- The part is the hinge on which a telescope or collimator rocks for levelling, 1.45° each way. Two per instrument, 1,200 a year.
- It lies between a plate below and a saddle above, whose flat faces are 2 mm apart. Each face has a round-bottomed groove of 2.5 mm radius, centred midway in the gap.
- Plate and saddle are both 38 mm wide along the groove. The saddle's flanks stay as cast and painted, so that width varies.
- Screws to either side draw the saddle down. A hand leaning on the eyepiece adds about 315 N on the part.
- It must not work its way out endways, and is fitted before plate and saddle are brought together.
- Touched by fingers; no lubrication can be counted on.

A 5 mm diameter fills both grooves and holds the faces 2 mm apart. The 315 N spreads over 38 mm of groove, about 8 N per millimetre.

Because the pin is laid in a groove and not pushed through a hole, it can carry a solid head at each end and needs no clip. The heads are 6.5 mm across, so they overlap the flanks by 0.75 mm round the groove. They stand 39.8 mm apart, which leaves 0.9 mm at each side for a rough or thickly painted casting. The price is that the pin can drift by that much, which does not alter the tilt.

It is turned in one piece from 303 stainless steel and left bare, since a coat would rub off in the grooves. The ends are domed for the fingers.

The part in CadQuery (millimetres):

```python
"""Pivot pin. Its domed heads keep it between the grooves."""

import cadquery as cq

TILT_W = 38
PIVOT_D = 5
PIVOT_HEAD_D = 6.5
PIVOT_PLAY = 0.9  # room under each head of the pin for the saddle's flank, which stays as cast

neck = TILT_W / 2 + PIVOT_PLAY
end = neck + 0.8
rise = 0.8
dome_r = ((PIVOT_HEAD_D / 2) ** 2 + rise**2) / (2 * rise)

# Half section, to revolve about Z
result = (
    cq.Workplane("XZ")
    .moveTo(0, end + rise)
    .radiusArc((PIVOT_HEAD_D / 2, end), dome_r)
    .lineTo(PIVOT_HEAD_D / 2, neck)
    .lineTo(PIVOT_D / 2, neck)
    .lineTo(PIVOT_D / 2, -neck)
    .lineTo(PIVOT_HEAD_D / 2, -neck)
    .lineTo(PIVOT_HEAD_D / 2, -end)
    .radiusArc((0, -end - rise), dome_r)
    .close()
    .revolve(360, (0, 0, 0), (0, 1, 0))
)
```
